- Sits on each end of a servo motor's stator stack and keeps the coils off the iron. Two per motor, 10,000 a year.
- Datum: the stack's end face, z = 0, and the motor's axis.
- Stack: 12 teeth 11 mm wide, bore 74 mm, slots from 38.5 to 54 mm radius with 3 mm mouths. Two 3 mm holes on a 56 mm radius, opposite each other, in line with teeth.
- Slot liners: 0.25 mm paper, standing 2.75 mm out of the stack, free to slide lengthwise until the coils are in.
- Coils: 32 turns of two 0.9 mm wires, wound in place by a needle between 39.25 and 53.5 mm radius, up to 7 mm thick. The needle needs the slot mouths open.
- Housing bore round it: 120 mm at the narrower end.
- Winding at 146 °C, 600 V link, at least 3 mm of creepage.

Wire pulled round a sharp tooth at 146 °C calls for a stiff, heat-resistant moulding: PPS-GF40, one ring for all twelve teeth.

- The ring is 3.5 mm thick and 118 mm outside, at least 1 mm clear of the housing all round. Its slots and mouths follow the stack's, so the needle passes.
- Each tooth has a saddle with 0.7 mm rounded edges for the first layer of wire.
- Guides 16 mm wide stand on both sides of each saddle. The inner ones reach z = 7, and the outer ones 10.5, where the coil is thickest.
- The outer guides are wider than the teeth and overhang the slots at z = 2.8. They stop the liners, which stand out 2.75 mm, so the paper can't slide and shorten the creepage.
- Two slightly tapered pegs, 2.6 mm thick and 2.5 mm long, set the ring's angle. Resin holds it later.

CAD program (build123d, mm):

```python
"""End insulator. Lies on the stack's end, round the liners' ends. Each tooth has a rounded saddle between two guides for its coil; the outer guides overhang the slots and stop the liners."""

import math
from build123d import *

SLOTS = 12
STATOR_BORE = 74
TOOTH_W = 11
SHOE_R, YOKE_R, SLOT_MOUTH = 38.5, 54, 3  # a coil lies between these two distances
NEEDLE_LANE = SLOT_MOUTH  # stays free between two coils, down to the yoke
PEG_D, PEG_L, PEG_R, PEG_PLAY = 3, 2.5, 56, 0.4
INSULATOR_D, INSULATOR_T, SADDLE_R = 118, 3.5, 0.7
GUIDE_T, GUIDE_W, GUIDE_IN_H, GUIDE_OUT_H = 1.3, 16, 7, 10.5
PUNCH_R = 0.5
UNDER_TOP = (Align.CENTER, Align.CENTER, Align.MAX)


def slope(degrees):
    return math.tan(math.radians(degrees))


def polar(radius, degrees):
    return radius * math.cos(math.radians(degrees)), radius * math.sin(math.radians(degrees))


def turned(point, degrees):
    """A point (x, y), turned about the axis."""
    return polar(math.hypot(*point), math.degrees(math.atan2(point[1], point[0])) + degrees)


SLOT_PITCH = 360 / SLOTS
TOOTH_ANGLES = [k * SLOT_PITCH for k in range(SLOTS)]
SLOT_COS = math.cos(math.radians(SLOT_PITCH / 2))


def lane_edge(x):
    """How far from a tooth's middle the needle's lane begins, at x along the tooth."""
    return x * slope(SLOT_PITCH / 2) - NEEDLE_LANE / 2 / SLOT_COS


SLOT_SIDE = [turned(p, -SLOT_PITCH / 2) for p in ((SHOE_R, TOOTH_W / 2), (YOKE_R, TOOTH_W / 2), (YOKE_R, lane_edge(YOKE_R)))]
SLOT_CORNERS = [(SHOE_R / SLOT_COS, 0), *SLOT_SIDE, *[(x, -y) for x, y in SLOT_SIDE[::-1]]]
PEG_POINTS = [(PEG_R, 0), (-PEG_R, 0)]
COIL_OUT = YOKE_R - PUNCH_R
SADDLE_Z = INSULATOR_T - SADDLE_R


def slot_outline():
    """One slot without its mouth, about +x."""
    with BuildSketch() as slot:
        Polygon(*SLOT_CORNERS, align=None)
        fillet(slot.vertices(), PUNCH_R)
    return slot.sketch


def slot_mouth():
    with BuildSketch() as mouth:
        with Locations((SHOE_R, 0)):
            Rectangle(2 * SLOT_MOUTH, SLOT_MOUTH)
    return mouth.sketch


def slotted_ring(outside):
    with BuildSketch() as ring:
        Circle(outside / 2)
        Circle(STATOR_BORE / 2, mode=Mode.SUBTRACT)
        with PolarLocations(0, SLOTS, SLOT_PITCH / 2):
            add(slot_outline(), mode=Mode.SUBTRACT)
            add(slot_mouth(), mode=Mode.SUBTRACT)
    return ring.sketch


with BuildPart() as insulator:
    extrude(slotted_ring(INSULATOR_D), INSULATOR_T)
    for a in TOOTH_ANGLES:
        with BuildSketch(Plane(Rot(Z=a) * Plane.YZ.offset(SHOE_R + PUNCH_R).location)):
            with Locations((0, INSULATOR_T)):
                Rectangle(TOOTH_W, 2 * SADDLE_R)
                RectangleRounded(TOOTH_W, 4 * INSULATOR_T, SADDLE_R, align=(Align.CENTER, Align.MAX), mode=Mode.SUBTRACT)
        extrude(amount=COIL_OUT - SHOE_R - PUNCH_R, mode=Mode.SUBTRACT)
    for x, foot, height in ((SHOE_R - GUIDE_T / 2, INSULATOR_T, GUIDE_IN_H), (COIL_OUT + GUIDE_T / 2, SADDLE_Z, GUIDE_OUT_H)):
        with BuildSketch(Plane.XY.offset(foot)):
            with PolarLocations(x, SLOTS):
                Rectangle(GUIDE_T, GUIDE_W)
        extrude(amount=height - foot, taper=1)
    with Locations(*PEG_POINTS):
        Cone((PEG_D - PEG_PLAY) / 2 - 0.1, (PEG_D - PEG_PLAY) / 2, PEG_L, align=UNDER_TOP)

result = insulator.part
```
